A vacuum actuator works a turbocharger's vane lever through this pin. Take the lever's outer face, the one towards the rod, as datum. The lever is 2.5 mm thick with a 6.2 mm hole, and the pin stays in it for good. The rod's eye is 6 mm thick, fits a 7.5 mm pin, and its middle runs 10 mm from the datum. The eye must turn freely, and a rebuilder must be able to take the rod off and refit it with hand tools.

The pull is 100 N at most, across the pin. It works dry behind the exhaust flange, at up to about 300 °C, in road spray. We need 20,000 a year.

Since the rod runs 10 mm off the lever, the pin needs a stand-off. A 9 mm collar, 7 mm long, sits against the lever and puts the middle of the 6 mm eye in its plane. Beyond it, the pin is 7.5 mm, with a groove for a standard 6 mm E-clip. Collar and groove are 6.25 mm apart, so the eye turns freely, and 1.5 mm of pin backs up the clip.

Road spray and a weld both point to 304 stainless. The pin is cold headed, with only the groove turned. The collar takes about 10 mm of 7.5 mm wire, short enough to head without buckling.

A 6.1 mm spigot goes through the lever, and its end is fused 1.5 mm deep into a low button. The rod's pull bends the spigot at the lever's face with 100 x 10 = 1000 N·mm, or about 45 MPa, which is light for this steel.

CAD program (FreeCAD, mm):

```python
"""Actuator pin."""

import FreeCAD as App
import Part
from FreeCAD import Vector

WELD_GAP, WELD_DEPTH = 0.1, 1.5  # the spigot's play in the lever's eye, and how deep the weld fuses it shut
EYE_D = 6.2  # the lever's eye for the actuator pin
SPIGOT_D = EYE_D - WELD_GAP
PIN_WELD_D = 7.4
WELD_H = 0.6
LEVER_T = 2.5
COLLAR_D, COLLAR_L = 9, 7
PIN_D, PIN_L, PIN_EDGE = 7.5, 15.5, 0.4
CLIP_D, CLIP_W, CLIP_END = 6, 0.75, 1.5  # groove for an E-clip DIN 6799 6


def weld(d, eye_d):
    """The end of a spigot, melted into its eye and down to a button over it."""
    rise = WELD_H / 2
    crown = ((d / 2) ** 2 + rise**2) / (2 * rise)  # radius of the domed top
    dome = Part.makeSphere(crown, Vector(0, 0, WELD_H - crown))
    button = Part.makeCylinder(d / 2, 2 * WELD_H).common(dome)
    return button.fuse(Part.makeCylinder(eye_d / 2, WELD_DEPTH, Vector(0, 0, -WELD_DEPTH)))


spigot, collar, pin, groove = SPIGOT_D / 2, COLLAR_D / 2, PIN_D / 2, CLIP_END - PIN_L

tip = Part.makeCylinder(pin, CLIP_END, Vector(0, 0, -PIN_L))
tip = tip.makeChamfer(PIN_EDGE, [e for e in tip.Edges if e.CenterOfMass.z < -PIN_L + 0.01])
neck = Part.makeCylinder(CLIP_D / 2, CLIP_W, Vector(0, 0, groove))
shank = Part.makeCylinder(pin, -COLLAR_L - groove - CLIP_W, Vector(0, 0, groove + CLIP_W))

collar_body = Part.makeCylinder(collar, COLLAR_L, Vector(0, 0, -COLLAR_L))
rims = [e for e in collar_body.Edges if e.isClosed()]
collar_body = collar_body.makeFillet(PIN_EDGE, rims)  # both rims of the collar

spigot_body = Part.makeCylinder(spigot, LEVER_T)
button = weld(PIN_WELD_D, EYE_D).translated(Vector(0, 0, LEVER_T))

result = tip.multiFuse([neck, shank, collar_body, spigot_body, button]).removeSplitter()
Part.show(result)
```
